This lever of a pair of combination pliers joins one jaw to the opposite handle and holds the pivot rivet; 50,000 a year are needed, used oiled in damp workshops. From the pivot axis and the tool's middle plane (x to the nose, mm), the opposing lever has a 24 mm joint disc up to z -0.015, a cutting edge at y 0, z 3.3 from x 12.3 to 27.5, a toothed hollow to 39.5, ten fine teeth at 0.85 pitch to 48, and a shoulder corner at (-5.1, 13.25) that must stop the jaw after 42° of opening. The rivet's 9.96 mm shoulder bears at z 0.015 and its soft 8 mm tail is spread flush at z 5 and must never turn, while a hand squeezes 600 N at x -95 through a cover centred on y -7.9 at x -16 and -20.7 at x -88.

Edges and teeth must be hard while the handle stays tough, so I forge the lever in 42CrMo4, quench and temper it to 34 HRC, mill and broach it, then induction harden the head and handle root to 56 HRC and grind.

- **Joint:** a 24.6 mm recess clears the other disc by 0.3 mm all round. A 0.35 mm groove sinks its rounded corner out of the way.
- **Stop:** seen from the pivot, the heel's outer corner lies 21° forward of the y axis. Its flank aims 1 mm past the pivot, so it lands on its outer end.
- **Rivet seat:** an 8 mm hole opens into a 90° countersink with three dents, which lock the spread tail.
- **Cutter:** a 75° wedge with a 0.25 mm land meets the opposing edge; a pocket behind it frees the offcut.
- **Handle:** 8.1 x 9.3 mm at x -23. Taken as an ellipse, it sees 600 × 72 / 60 = 720 MPa, against about 900 MPa at yield.

The model, in CadQuery:

```python
"""Front half."""

from math import cos, radians, sin, tan
import cadquery as cq

THICK, HEAD_Y = 10, 13.25  # thickness, and half the width
NOSE_X, NOSE_Y = 50.5, 3.2
NOSE_TAPER = 1.5  # degrees on each face, from the cutter forward
CREST_X = 19  # where the jaw's back turns toward the nose
FACET_ANGLE, FACET_AT_NOSE = 45, 0.7
NECK_X, NECK_Y, NECK_R = -15, 2.6, 1  # the neck's end, inner flank and root
WAIST_X = -20  # where the neck's flats have run out
DISC_R, DISC_GAP, ROOT_R = 12, 0.3, 0.5
SWING = 42  # the notch between heel and shoulder, and so the opening
STOP_SET = 1  # heel and shoulder aim this far past the pivot, so that they stop on their outer ends, clear of the roots
DISC_PLAY = 0.03  # with the play under the rivet's head, 0.05 of end play
FLOOR_R = 0.76  # in the corner of every recess, pocket and bevel
RELIEF_W = 3.2  # a groove that sinks the recess's corner clear of the other disc
RELIEF_DEPTH = 0.35  # takes in the cutter's corner, and so opens the seam between the discs' rims a little
SEAT_D = 12
DENT_R, DENT_DEPTH, LOBE_R = 2, 0.9, 2.5  # three dents keep the rivet still in the front half
SINK_ANGLE, SINK_DEPTH = 90, 2.2  # the lobed seat is a countersink
SHANK_D, SHANK_CHAMFER = 8, 0.2
PIPE_X, PIPE_L, PIPE_Y = 33.5, 12, 3.2  # the pipe grip's middle, length and half height
PIPE_NOTCHES, PIPE_R, PIPE_STEP, PIPE_TOOTH = 5, 14, 10, 1.6  # the notches lie on an arc, PIPE_STEP degrees apart
TEETH, TOOTH_PITCH, TOOTH_H, TOOTH_GAP = 10, 0.85, 0.4, 0.25
NOSE_GAP = 0.03  # a hairline, so that the cutting edges meet first
EDGE_X, EDGE_Z, FACE_BEVEL = 29, 3.3, 45
EDGE_LAND, BACK_BEVEL = 0.25, 30
BEVEL_REACH = 3.5  # of each bevel's cut, up its slope from the edge
POCKET_Y, POCKET_R, FLOOR_Z = 3, 2.5, 2
RUNOUT_X = 9  # where the cuts that open into the recess run out
FORGE_DRAFT = 6
CORE = [
    (-14, -7.9, 13.4, 11.6, 1), (-16, -8, 13.2, 11.6, 1.2), (-18, -8.3, 10.4, 10.4, 2.2), (-20, -8.7, 8.6, 9.6, 3),
    (-23, -9.3, 8.1, 9.3, 3.2), (-30, -10.8, 7.8, 9.3, 3.2), (-45, -14.2, 7.8, 9.3, 3.2), (-60, -17.4, 7.8, 9.3, 3.2),
    (-75, -19.9, 7.6, 9.2, 3.2), (-88, -20.7, 7.4, 9.1, 3.2), (-100, -20.1, 7.2, 8.8, 3.1), (-110, -19, 7, 8.6, 3),
    (-117, -18.1, 6.8, 8.4, 2.9), (-120, -17.8, 5.8, 7, 2.4), (-122, -17.6, 3.6, 4.4, 1.5), (-122.7, -17.5, 1.4, 1.7, 0.6)]
FACE_Z, JOINT_Z = THICK / 2, DISC_PLAY / 2
RECESS_R = DISC_R + DISC_GAP
RELIEF_X = RECESS_R - RELIEF_W / 2
LAND_X = PIPE_X + PIPE_L / 2 + TEETH * TOOTH_PITCH  # where the plain land of the nose starts
HEEL_SLOPE = tan(radians(SWING / 2))
JAW_BACK = [(NOSE_X, NOSE_Y), (CREST_X, HEAD_Y), (HEAD_Y * HEEL_SLOPE, HEAD_Y)]  # nose, crest, heel


def facet_plane():
    """The long facet on the upper corner of the jaw: it meets the face on a line from the nose to the heel."""
    nose = cq.Vector(NOSE_X, NOSE_Y - FACET_AT_NOSE, FACE_Z)
    line = (cq.Vector(*JAW_BACK[-1], FACE_Z) - nose).normalized()
    up = cq.Vector(0, 0, 1)
    normal = up * cos(radians(FACET_ANGLE)) + line.cross(up) * sin(radians(FACET_ANGLE))
    return cq.Plane(origin=nose, xDir=line, normal=normal)


def pipe_teeth():
    """Notches and the teeth between them, in turn."""
    points = []
    for k in range(1 - PIPE_NOTCHES, PIPE_NOTCHES):
        radius, angle = PIPE_R - PIPE_TOOTH * (k % 2), radians(k * PIPE_STEP / 2)
        points.append((PIPE_X + radius * sin(angle), PIPE_Y - PIPE_R + radius * cos(angle)))
    return points


def tooth_line():
    """The pipe grip, the fine teeth, which mesh with the other half's, and the land at the nose."""
    fine = [(PIPE_X + PIPE_L / 2 + k * TOOTH_PITCH / 2, (TOOTH_GAP - (-1) ** k * TOOTH_H) / 2) for k in range(2 * TEETH)]
    return [(PIPE_X - PIPE_L / 2, 0), *pipe_teeth(), *fine, (LAND_X, NOSE_GAP / 2), (NOSE_X, NOSE_GAP / 2)]


def head():
    """Disc, jaw and neck, from the joint's plane up to the face."""
    jaw = [(STOP_SET, 0), *tooth_line(), *JAW_BACK]
    neck = [
        (-STOP_SET, 0), (-STOP_SET - NECK_Y, -NECK_Y), (NECK_X, -NECK_Y),
        (NECK_X, -HEAD_Y), (-HEAD_Y * HEEL_SLOPE, -HEAD_Y)]
    body = (
        cq.Workplane("XY").circle(DISC_R).extrude(FACE_Z)
        .union(cq.Workplane("XY").polyline(jaw).close().extrude(FACE_Z))
        .union(cq.Workplane("XY").polyline(neck).close().extrude(FACE_Z))
    )
    roots = {ROOT_R: [(0, DISC_R), (0, -DISC_R), *pipe_teeth()[::2]], NECK_R: [(-DISC_R, -NECK_Y)], DISC_GAP: [(DISC_R, 0)]}
    for radius, places in roots.items():
        edges = [
            body.edges("|Z").edges(cq.selectors.NearestToPointSelector((x, y, FACE_Z / 2))).val()
            for x, y in places]
        body = body.newObject(edges).fillet(radius)
    return body


def slot(floor, start, half_width):
    """A cut along the cutting edge, from x = start to the edge's end, that rises from its floor."""
    cutter = (
        cq.Workplane("XY")
        .box(EDGE_X - start, 2 * half_width, 2 * THICK, centered=(False, True, False))
        .translate((start, 0, 0))
        .edges("|Z").fillet(POCKET_R)
        .faces("<Z").edges().fillet(FLOOR_R)
    )
    return cutter.val().moved(cq.Location(floor))


def pockets():
    """Each step of the pocket behind the edge; it stops at the disc"""
    return [
        slot(cq.Plane(origin=(0, 0, z), xDir=(1, 0, 0), normal=(0, 0, -1)), start, POCKET_Y)
        for z, start in ((JOINT_Z, RUNOUT_X), (FLOOR_Z, DISC_R))]


def bevels():
    """The back bevel and the face bevel. They run up to the disc."""
    cuts = []
    for way, angle in ((-1, BACK_BEVEL), (1, FACE_BEVEL)):
        normal = 0, -sin(radians(angle)), way * cos(radians(angle))
        floor = cq.Plane(origin=(0, 0, EDGE_Z + way * EDGE_LAND / 2), xDir=(1, 0, 0), normal=normal)
        cuts.append(slot(floor, DISC_R, BEVEL_REACH))
    return cuts


def lobed_outline():
    reach = SEAT_D / 2 - DENT_DEPTH + DENT_R
    dents = [(reach * cos(radians(a)), reach * sin(radians(a))) for a in (0, 120, 240)]
    return (
        cq.Sketch().circle(SEAT_D / 2)
        .push(dents).circle(DENT_R, mode="s").reset()
        .vertices().fillet(LOBE_R).reset()
    )


def lofted(rows, draft):
    """A smooth bar through rounded sections that lean in from the parting at Z = 0."""
    sections = []
    for x, y, width, thick, corner in rows:
        wide, high = width / 2, thick / 2
        narrow = wide - high * tan(radians(draft))
        points = [
            (y - wide, 0), (y - narrow, -high), (y + narrow, -high),
            (y + wide, 0), (y + narrow, high), (y - narrow, high)]
        section = cq.Face.makeFromWires(cq.Wire.makePolygon([cq.Vector(*p) for p in points], close=True))
        section = section.fillet2D(corner, [v for v in section.Vertices() if abs(v.Y) > thick / 4])
        plane = cq.Plane(origin=(x, 0, 0), xDir=(0, 1, 0), normal=(1, 0, 0))
        sections.append(section.moved(cq.Location(plane)).outerWire())
    return cq.Workplane(obj=cq.Solid.makeLoft(sections))


def handle():
    """The forged handle, with the flats of the neck running out in it."""
    end, wide = -125, -30  # clear of the bar
    flats = (
        cq.Workplane("XY")
        .polyline([
            (NECK_X, -NECK_Y), (end, -NECK_Y), (end, wide),
            (WAIST_X, wide), (WAIST_X, -HEAD_Y), (NECK_X, -HEAD_Y)])
        .close()
        .extrude(FACE_Z, both=True)
    )
    return lofted(CORE, FORGE_DRAFT).intersect(flats)


def recess():
    """The recess for the other half's disc."""
    groove = (
        cq.Workplane("XY", origin=(0, 0, JOINT_Z + RELIEF_DEPTH))
        .circle(RECESS_R).circle(RECESS_R - RELIEF_W).extrude(-THICK)
        .faces(">Z").edges().fillet(FLOOR_R)
    )
    return cq.Workplane("XY", origin=(0, 0, JOINT_Z)).circle(RELIEF_X).extrude(-THICK).union(groove)


def half():
    """All but the rivet's seat."""
    facet = cq.Workplane(facet_plane()).rect(200, 200).extrude(50)
    taper = (
        cq.Workplane("XY", origin=(EDGE_X, 0, FACE_Z))
        .transformed(rotate=(0, NOSE_TAPER, 0))
        .rect(200, 200).extrude(50)
    )
    body = head().cut(facet).cut(taper)
    body = body.mirror("XY", union=True)  # the far face has the same facet and taper
    body = body.cut(recess())
    for cutter in pockets() + bevels():
        body = body.cut(cutter)
    return body.union(handle())


def lobed_sink():
    face = cq.Plane(origin=(0, 0, FACE_Z), xDir=(1, 0, 0), normal=(0, 0, -1))
    return cq.Workplane(face).placeSketch(lobed_outline()).extrude(SINK_DEPTH, taper=SINK_ANGLE / 2)


part = half().cut(cq.Workplane("XY").circle(SHANK_D / 2).extrude(THICK, both=True))
part = (
    part.edges("%CIRCLE")
    .filter(lambda e: abs(e.radius() - SHANK_D / 2) < 0.01)
    .edges("<Z")
    .chamfer(SHANK_CHAMFER)  # leads the rivet in, and clears the radius at its shoulder
)

result = part.cut(lobed_sink())
```
